A radio mast on a snow robot rises 0.85 m above a steel bridge: a box beam, 60 mm wide and 25 mm high, welded between two upright 3 mm plates that stand 296 mm apart inside. This part stiffens the corner under the beam at one plate, where 117 mm of plate is free below the beam, against sideways sway. Both plates are cut alike, with an 8 mm hole on the middle line, centred 7 mm below the beam; it drains a gutter at the other plate and is unused at this one. A knock of 100 N on the mast must do no harm, and the rotor nearby shakes the frame at 30 Hz; 100 are needed a year.

Sway bends the upright plate about its thin side, so the corner wants a knee in the plane of the sway. I laser-cut one from 3 mm mild steel, the same gauge as the plate it is welded to.

It runs 75 mm along the beam and 90 mm down the plate, which leaves only 27 mm of the free height unbraced. Strength is no issue: if this leg takes the whole 100 N, the corner sees 100 N × 117 mm = 12 N m, and the knee's sloping edge lies about 60 mm from the corner. Stiffness is what it is for, to keep the sideways frequency away from the rotor's 30 Hz; that has to be measured on the finished bridge.

The inner corner is cut off by 6 mm, so the knee clears the weld between beam and plate. The knee stands on the middle line, and the top 5 mm of its upright edge lies over the plate's unused hole. The weld down the plate therefore starts below the hole, 11 mm under the beam, and still has 79 mm of edge. Both tips end 6 mm blunt, because a sharp point would burn away in welding.

The part in build123d (millimetres):

```python
"""Mast brace. Knee between the beam and its right leg, against sway"""

from build123d import *

THICK = 3


def station(y):
    return Plane.XZ.offset(-y)


def outline(plane, points):
    """A closed sketch through (u, v) or (u, v, corner radius)."""
    with BuildSketch(plane) as sketch:
        Polygon(*[p[:2] for p in points], align=None)
        for u, v, radius in (p for p in points if len(p) == 3):
            fillet(sketch.vertices().sort_by_distance((u, v, 0))[0], radius)
    return sketch.sketch


def pad(plane, points, depth, mode=Mode.ADD):
    extrude(outline(plane, points), amount=depth, dir=plane.z_dir, mode=mode)


with BuildPart() as part:
    pad(station(THICK / 2), [(6, 0), (75, 0), (75, -6), (6, -90), (0, -90), (0, -6)], THICK)

result = part.part
```
